Two circuit boards on a spraying drone, each 112 x 66 mm and 1.6 mm thick, need the base of a splash-tight box; one sits upright on a flat 2.5 mm frame plate, the other hangs upside down under one. Plate and board share four holes on 104 x 58 mm, through which 2.9 mm screws pass from the plate into a lid that somebody else designs. The lid presses a flat foam sheet onto the base's rim, 12 mm from the plate, and the board's underside lies 6 mm from the plate. Sun, rain and crop spray reach it; 8,000 a year.

I mould the tray in ASA, which keeps its strength in sunlight. One shape serves both places, since the same four screws clamp plate, tray, board and lid whichever way up they are.

Outside it measures 120 x 74 mm, 4 mm more than the board on every side. With 2.5 mm walls that leaves 1.5 mm round the board and a flat rim wide enough for the foam to seal on. The corners are rounded to 6 mm so that the foam is pressed evenly round them.

The floor is 2 mm. Four posts, 7 mm across at the top, carry the board at 6 mm, which leaves 4 mm under it for solder joints and leads. The posts have 3.3 mm through holes: the 2.9 mm screws slide through and bite only in the lid, so tightening them pulls the whole stack together. The tray has no side openings, so it draws straight from a simple two-part mould, and all leads have to leave through the lid.

The part in CadQuery (millimetres):

```python
"""Board tray."""

import math
import cadquery as cq

WALL = 2.5
SHELL = 2
DRAFT = 1
PIN_DRAFT = 0.6
CLEAR_M3 = 3.4
BOARD = (112, 66)
BOARD_HOLES = (104, 58)
BOARD_Z = 6
TRAY_H = 12


def tan(degrees):
    return math.tan(math.radians(degrees))


def posts(d, root, tip, angle=DRAFT):
    """Round posts along z at the board holes, d across at the tip and growing toward the root."""
    return (
        cq.Workplane("XY", origin=(0, 0, root))
        .rarray(*BOARD_HOLES, 2, 2)
        .circle(d / 2 + abs(tip - root) * tan(angle))
        .extrude(tip - root, taper=angle)
    )


def pad(length, width, corner, root, tip, angle=DRAFT):
    """A drafted block with round corners that has its sizes at the root."""
    plan = cq.Sketch().rect(length, width).vertices().fillet(corner)
    return (
        cq.Workplane("XY", origin=(0, 0, root))
        .placeSketch(plan)
        .extrude(tip - root, taper=angle)
    )


TRAY = (BOARD[0] + 8, BOARD[1] + 8)

result = (
    pad(*TRAY, 6, TRAY_H, 0)
    .cut(pad(TRAY[0] - 2 * WALL, TRAY[1] - 2 * WALL, 3.5, TRAY_H, SHELL))
    .union(posts(7, SHELL, BOARD_Z))
    .cut(posts(CLEAR_M3 - 0.1, BOARD_Z, 0, PIN_DRAFT))
)
```
